- Closes the palm of a prosthetic hand below the fingers, and comes off by itself to reach the fingers' screws.
- Datum: the hand's own axes; x toward the little finger, y out of the palm, z toward the fingertips from the forearm end of the wrist coupling, in mm. The wrist's axis stands at x = -1, y = 4.
- Area: all of the palm beyond z = 78, and beyond z = 58 where x > 6. It meets the back covers at y = 10.
- The hand's skin is up to 82 wide here. It lies at about y = 22 at z = 76, and falls to 11.5 at z = 113.5.
- Frame: a flat metal face at y = 7. M2 cap screws enter it at (x, z) = (-19.1, 98), (18.5, 96.5), (-19.1, 107.5), (18.8, 106) and (0, 90.5).
- A rubber pad is bonded on, sunk 0.6 into the skin.
- A full grip presses on it with about 60 N.
- Sweat, knocks; 150 a year.

Powder-printed PA12 suits a curved skin with deep posts inside, and 150 a year do not pay for a mould. The plate is then smoothed and painted matt black.

The skin is 1.6 mm thick, and 1 mm under the rubber pad's recess. It would sag under a 60 N grip if only its rim carried it, for the frame lies up to 15 mm below. Posts and webs therefore stand on the frame's flat face. Three webs, 13 mm long and 1.2 mm thick, support the side toward the wrist, where there are no screws.

Each of the five screws has a well of 4.4 mm bore with a 1.2 mm wall. It ends in a 2 mm floor on the frame, so a screw clamps 2 mm of nylon against metal and does not pull the skin in. The heads lie deep in the wells, out of reach of the grip. The recess leaves the wells free, so the plate comes off with its rubber still bonded.

The model, in build123d:

```python
"""Palm plate. Comes off by itself, over the screws of the fingers.."""

from bisect import bisect
from functools import cache
from itertools import accumulate
from math import asin, atan2, copysign, cos, degrees, dist, hypot, pi, radians, sin, tan
from build123d import *

FINGERS = {
    "index": ((-29, 0, 125), -1.5, 7.5, "Fingertip"),
    "middle": ((-9.7, -1, 125.5), 0, 5, "Long fingertip"),
    "ring": ((9.6, -0.5, 124), 1, 3, "Fingertip"),
    "little": ((28.9, 1, 121), 2.5, 13, "Short fingertip"),
}
PRINT_PLAY = 0.3
M2 = 2
M3 = 3
CLEAR = {M2: 2.4, M3: 3.4}
THUMB_AT, THUMB_TURN, THUMB_LEAN = (-22, 25.7, 52), 48, 18
TURN_RANGE = (-32, 48)
FLEX_AXLE = (16.6, 12.9)
HOUSING_W = 17.4
HOUSING_FOOT = -9
WINDOW = 5.5
YOKE_ARM = 6.5
BELLOWS_ROWS = [(0, 1.5, 5, 38.4, 38.4, 86, 8), (0, 10.2, 6, 35, 35, 83, 6), (0, 19.5, 7.2, 35, 32, 68, 0), (0, 27.2, 13.2, 28, 28.5, 48, 0),
                (0, 32.6, 22.4, 27.4, 25, 42, 0), (0, 34.1, 26.1, 26.6, 24.4, 42, 0)]
COLLAR_OUT, COLLAR_IN, COLLAR_GRIP, COLLAR_L = 36.2, 33.4, 2.5, 28
PALM_ROWS = [(30.5, -26.5, 24.5, -21.5, 29.5, 2, 0, 0, 0), (33, -27.2, 25.2, -21.5, 29.4, 2, 0, 0, 0), (38, -33.5, 30.5, -21, 28, 2.3, 0, 0, 0),
             (43, -37, 34, -20.5, 26.5, 2.6, 0, 0, 0), (50, -38.5, 35.3, -20, 25, 2.9, 0, 0, 0.4), (62, -40, 36.6, -19.5, 23.5, 3.1, 0, 0, 0.8),
             (76, -41.5, 38, -18.5, 22, 3.2, 1, 0, 0.7), (90, -42.5, 38.8, -17.2, 20.5, 3.4, 2.5, 0.3, 0.6), (102, -42, 39.2, -15.8, 19, 3.6, 4, 0.9, 0.4),
             (108, -41, 39, -14.2, 17, 3.8, 4, 1.6, 0.1), (112, -39, 38, -10.2, 14, 4, 4, 1.6, 0), (113.5, -36.5, 36, -6, 11.5, 4, 4, 1, 0)]
WALL = 1.6
SPLIT_Y = 10
PAD_SINK = 0.6
PALM_PAD = [(14, 66, 6), (45, 60), (45, 99), (-26, 93, 6), (-26, 86, 6), (8, 80, 0, 6)]
PALM_PLATE = [(6, 58, 0, 8), (50, 58), (50, 130), (-50, 130), (-50, 78), (6, 78, 0, 4)]
PALM_WEBS, PALM_WEB_SIZE = [(15.5, 61), (15.5, 75), (-17, 82.5), (-13, 76.5)], (13, 1.2)
BOSS_D = 6
WELL_D = 4.4
WELL_FLOOR = 2
BACK_SCREWS, SURROUND_SCREWS, PALM_SCREWS = [(-19.1, 98), (18.5, 96.5), (-20, 36), (18, 36)], [(-19.1, 107.5), (18.8, 106)], [(-8, 39), (6, 39), (0, 90.5)]
CHASSIS_Y = (1, 7)
BASE = (Align.CENTER, Align.CENTER, Align.MIN)
TOP = (Align.CENTER, Align.CENTER, Align.MAX)


def polar(radius, angle, centre=(0, 0)):
    return centre[0] + radius * cos(radians(angle)), centre[1] + radius * sin(radians(angle))


def heading(a, b):
    return degrees(atan2(b[1] - a[1], b[0] - a[0]))


def outline(corners):
    """The face inside a line drawn tight round corners and circles."""
    rings = [(c[:2], c[2] if len(c) > 2 else 0) for c in corners]
    runs, edges = [], []
    for (a, ra), (b, rb) in zip(rings, rings[1:] + rings[:1]):
        out = heading(a, b) - 90 + degrees(asin(max(-1, min(1, round((ra - rb) / dist(a, b), 10)))))
        runs.append((polar(ra, out, a), polar(rb, out, b), out))
    for (centre, r), (_, start, was), (end, after, now) in zip(rings, runs[-1:] + runs, runs):
        if dist(start, end) > 1e-4:
            swing = (now - was) % 360 if r > 0 else -((was - now) % 360)
            edges.append(Edge.make_three_point_arc(start, polar(r, was + swing / 2, centre), end))
        if dist(end, after) > 1e-4:
            edges.append(Edge.make_line(end, after))
    face = Face(Wire(edges))
    for u, v, _, radius in (c for c in corners if len(c) > 3):
        face = face.fillet_2d(radius, [face.vertices().sort_by_distance((u, v, 0))[0]])
    return face


def palmward(points, y, way=1):
    """Places (x, z) at the depth y, looking out of the palm, or out of the back."""
    return [Plane((x, y, z), x_dir=(1, 0, 0), z_dir=(0, way, 0)).location for x, z in points]


def section(z, x0, x1, y0, y1, n, slope=0, valley=0, rounder=0, count=10):
    """A rounded outline across z; n is 2 for an ellipse and more for a fuller one."""
    first, second = (at[0] for at, *_ in list(FINGERS.values())[:2])
    edges = []
    for way in (1, -1):
        fine, power = [], 2 / (n - rounder * (way < 0))
        for k in range(201):
            u, v = copysign(abs(cos(k * pi / 200)) ** power, 100 - k), abs(round(sin(k * pi / 200), 12)) ** power
            x, y = (x0 + x1 + way * u * (x1 - x0)) / 2, (y0 + y1 + way * v * (y1 - y0)) / 2
            dip = valley * v**6 * sin(pi * (x - first) / (second - first)) ** 2 * (way < 0 and abs(x) < -first)
            fine.append(Vector(x, y + dip, z - x * tan(radians(slope))))
        run = [0, *accumulate((b - a).length for a, b in zip(fine, fine[1:]))]
        spots = [(bisect(run, s) - 1, s) for s in (run[-1] * k / count for k in range(1, count))]
        points = [fine[0], *(fine[i] + (fine[i + 1] - fine[i]) * ((s - run[i]) / (run[i + 1] - run[i])) for i, s in spots), fine[-1]]
        ends = [Vector(0, sign * way * run[-1] / count, 0) for sign in (1, -1)]
        edges.append(Edge.make_spline(points, ends, parameters=list(range(count + 1)), scale=False))
    return Wire(edges)


def even(rows, count, steps=None):
    """Rows at even steps, on curves that pass through the given ones and never overshoot them."""
    steps = steps or [hypot(b[0] - a[0], max(abs(v - u) for u, v in zip(a[1:5], b[1:5]))) for a, b in zip(rows, rows[1:])]
    rates = [[(v - u) / h for u, v in zip(a, b)] for a, b, h in zip(rows, rows[1:], steps)]
    slopes = [rates[0], *([2 * p * q / (p + q) if p * q > 0 else 0 for p, q in zip(a, b)] for a, b in zip(rates, rates[1:])), rates[-1]]
    out = []
    for i in range(count):
        s, k = i * sum(steps) / (count - 1), 0
        while k < len(steps) - 1 and s > steps[k]:
            s, k = s - steps[k], k + 1
        t, h = s / steps[k], steps[k]
        out.append([(1 + 2 * t) * (1 - t) ** 2 * a + t * (1 - t) ** 2 * h * p + t * t * (3 - 2 * t) * b + t * t * (t - 1) * h * q
                    for a, b, p, q in zip(rows[k], rows[k + 1], slopes[k], slopes[k + 1])])
    return out


@cache
def palm(inset=0):
    """The smooth body of the palm, or what lies so far under its skin."""
    rows = []
    for before, row, after in zip(PALM_ROWS[:1] + PALM_ROWS, PALM_ROWS, PALM_ROWS[1:] + PALM_ROWS[-1:]):
        crown = row in PALM_ROWS[-2:]
        steep = [1 if crown else hypot(1, (after[i] - before[i]) / (after[0] - before[0])) for i in range(5)]
        z = row[0] - inset * crown - abs(inset) * (row is PALM_ROWS[0])
        rows.append((z, *(row[i] + inset * steep[i] * (1 if i % 2 else -1) for i in range(1, 5)), *row[5:]))
    return Solid.make_loft([section(*row, count=24) for row in even(rows, 32)])


def bellows_place(row):
    return Pos(row[:3]) * Rot(0, 0, -row[6]) * Rot(-row[5], 0, 0)


TURN_STOP = 180 + THUMB_TURN - TURN_RANGE[0]
LUG_FLANK = polar(2.5, TURN_STOP + 90, polar(YOKE_ARM, TURN_STOP))
YOKE_AT = Pos(THUMB_AT) * Rot(0, 0, THUMB_TURN)
ON_YOKE = Pos(0, *FLEX_AXLE) * Rot(-THUMB_LEAN, 0, 0)
HOUSINGS = [Plane(THUMB_AT, x_dir=(0, 0, 1), z_dir=(1, 0, 0)).location, YOKE_AT * ON_YOKE]
COLLAR = bellows_place(BELLOWS_ROWS[0]) * Pos(0, 0, COLLAR_GRIP)


@cache
def palm_shell():
    with BuildPart() as shell:
        add(palm())
        add(palm(WALL), mode=Mode.SUBTRACT)
    return shell.part


def palm_pad_zone():
    with BuildPart() as zone:
        extrude(Plane.XZ.offset(-SPLIT_Y - 1) * outline(PALM_PAD), 25, dir=(0, 1, 0))
        with Locations(*palmward(BACK_SCREWS[:2] + PALM_SCREWS[2:], SPLIT_Y)):  # it leaves the screws free
            Hole(BOSS_D / 2, 30)
        add(palm(PAD_SINK), mode=Mode.SUBTRACT)
    return zone.part


@cache
def palm_front():
    """The palm's side of the skin, with a collar for the bellows, a well for each screw, and webs that pass the grip on to the chassis.."""
    shell, recess = palm_shell(), palm_pad_zone()
    wells = palmward(BACK_SCREWS + SURROUND_SCREWS + PALM_SCREWS, CHASSIS_Y[1])
    with BuildPart() as posts:
        with Locations(*wells):
            Cylinder(WELL_D / 2 + 1.2, 30, align=BASE)
        with Locations(*palmward(PALM_WEBS, CHASSIS_Y[1])):
            Box(*PALM_WEB_SIZE, 30, align=BASE)
        add(palm(WALL / 2), mode=Mode.INTERSECT)
    with BuildPart() as collar:
        with Locations(YOKE_AT * COLLAR):
            Cylinder(COLLAR_OUT / 2, COLLAR_L, align=TOP)
        add(palm(WALL / 2), mode=Mode.SUBTRACT)
    with BuildPart() as cover:
        add(shell)
        add(collar.part)
        with Locations(YOKE_AT * COLLAR):
            Hole(COLLAR_IN / 2, COLLAR_L)
        with Locations(HOUSINGS[0] * Pos(0, LUG_FLANK[0], HOUSING_FOOT)):  # room for the corner of the thumb's bracket
            Box(HOUSING_W + 2 * PRINT_PLAY, 2 * WINDOW, WINDOW, align=(Align.CENTER, Align.MIN, Align.MIN), mode=Mode.SUBTRACT)
        split(bisect_by=Plane.XZ.offset(-SPLIT_Y), keep=Keep.BOTTOM)
        add(posts.part)
        add(recess, mode=Mode.SUBTRACT)
        with Locations(*[well * Pos(0, 0, WELL_FLOOR) for well in wells]):
            Hole(CLEAR[M2] / 2, WELL_FLOOR)
            Cylinder(WELL_D / 2, 30, align=BASE, mode=Mode.SUBTRACT)
    return cover.part


mode = Mode.INTERSECT

front = palm_front()
with BuildPart() as cover:
    add(front)
    extrude(Plane.XZ * outline(PALM_PLATE), 40, dir=(0, 1, 0), mode=mode)

result = cover.part
```
